Four of these in a row make the airtight liner of one bellows in a robot arm's shoulder, which works at 6 bar inside a 0.5 mm knitted sheath that takes the pressure. Each lies between two 4 mm ribs that hinge on the arm's centre line, midway between them, at 25 mm pitch. In the parked pose the ribs are tilted 22.5° toward each other on this side; in work they open to 22.5° the other way, with a stop 1° later. Its ends pass through 16 mm holes in the ribs, 19 mm from the centre line, and join the next fold. At the ends of the row they fit plugs of 13.4 and 11.4 mm. The fold may swell to 45 mm from the centre line. Forty a year are needed.

Rubber that had to stretch at each stroke would tire, so the fold has spare wall instead. It is moulded in the parked pose as a deep, flat oval, about 39 by 60 mm over the knit, whose flanks lie on the ribs. From neck to neck the wall measures about 37 mm on the outside, where the ribs open to 32 mm at the stop, and 26 mm on the inside for 25 mm.

The wall is 1 mm thick, as it only seals and the knit holds the pressure. One neck has a 13 mm bore. The other is 12.9 mm outside with an 11 mm bore, and slides 5 mm into the next fold's wide neck, where it is bonded.

It is pressed and cured on a core, then stripped off through the wide neck, which must stretch about 3.6 times. Natural rubber can do that. A simple mould is enough for forty a year.

The part in CadQuery (millimetres):

```python
"""Shut fold."""

import math
import cadquery as cq

POSE = {"A2": 90}
PIVOTS = 4
PITCH = 25
RIB_T = 4
BELLOWS_X, NECK_D = 19, 16  # the round neck between two folds, over the knit
CREST = (4.5, 43.5, 30)  # a fold swells to an oval that stands out past the ribs: from x, to x, half width
ROUNDING = (3, 12, 5)  # how far inside these its flanks leave the ribs; on the outside less, where the gap is narrow
KNIT_T, RUBBER_T, LAP_PLAY = 0.5, 1, 0.1
MOUTH_L = RIB_T + KNIT_T  # each neck goes right through its rib, one inside the other
WIDE_BORE = NECK_D - 2 * (KNIT_T + RUBBER_T)
NARROW_BORE = WIDE_BORE - 2 * RUBBER_T


def polar(r, angle, z=0):
    return cq.Vector(r * math.cos(math.radians(angle)), r * math.sin(math.radians(angle)), z)


def turn(axis, angle):
    return cq.Location((0, 0, 0), axis, angle)


def next_rib(angle, share=1):
    """From one rib's middle to the next, or a share of the way, when the pivot between them stands at this angle."""
    chord = PITCH * math.cos(math.radians(angle / 2))
    return turn((0, 1, 0), -angle / 2) * cq.Location((0, 0, chord * share)) * turn((0, 1, 0), angle * (0.5 - share))


BULGE = [(0, 0), (0.025, 0.28), (0.08, 0.53), (0.22, 0.82), (0.5, 1), (0.78, 0.82), (0.92, 0.53), (0.975, 0.28), (1, 0)]  # share of the gap, share of the rounding


def rib_gap(angle, x):
    """Between the faces of two ribs, this far to the open side of their pivot."""
    half = math.radians(angle / 2)
    return (PITCH - RIB_T) * math.cos(half) + 2 * x * math.sin(half)


def fold_section(opening, swell, under):
    """An oval of a fold whose pivot stands open by this angle."""
    outside = min(ROUNDING[1], rib_gap(opening, CREST[1]) / 2)
    near, far, wide = (depth * (1 - swell) + under for depth in (ROUNDING[0], outside, ROUNDING[2]))
    x0, x1, half = CREST[0] + near, CREST[1] - far, CREST[2] - wide
    rays = [polar(1, angle) for angle in range(0, 360, 15)]
    points = [cq.Vector((x0 + x1 + (x1 - x0) * ray.x) / 2, half * ray.y, 0) for ray in rays]
    oval = cq.Edge.makeSpline(points, periodic=True, parameters=list(range(len(rays) + 1)))
    return cq.Wire.assembleEdges([oval])


def fold_body(angle, side, under, lower, upper):
    """All that lies deeper than under below the knit, in one fold. Its flanks lie flat on the ribs; lower, upper: diameter and length of its necks."""
    face, beside = RIB_T / 2 + under, turn((0, 0, 1), 90 - 90 * side)
    sections = [
        fold_section(side * angle, swell, under).moved(
            next_rib(angle, share) * beside * cq.Location((0, 0, face * (1 - 2 * share)))
        )
        for share, swell in BULGE
    ]
    body = cq.Workplane(obj=cq.Solid.makeLoft(sections))
    for rib, (d, length) in ((cq.Location(), lower), (next_rib(angle) * turn((1, 0, 0), 180), upper)):
        mouth = cq.Plane(rib * cq.Location((side * BELLOWS_X, 0, face)))
        body = body.union(cq.Workplane(mouth).circle(d / 2).extrude(-(under + length)))
    return body


def rubber_bodies(angle, side):
    """The outside and the inside of a fold's rubber: its narrow neck laps 5 mm into the wide neck of the next."""
    return (fold_body(angle, side, KNIT_T, (NECK_D - 2 * KNIT_T, MOUTH_L), (WIDE_BORE - LAP_PLAY, MOUTH_L)),
            fold_body(angle, side, KNIT_T + RUBBER_T, (WIDE_BORE, MOUTH_L), (NARROW_BORE, MOUTH_L)))


def fold(angle, side):
    """Every fold has the wall to open to the stop without stretching: the shut one 37 mm outside and 26 inside, for gaps of 32 and 25."""
    outer, inner = rubber_bodies(angle, side)
    return outer.cut(inner)


FULL = POSE["A2"] / PIVOTS

result = fold(FULL, -1)
```
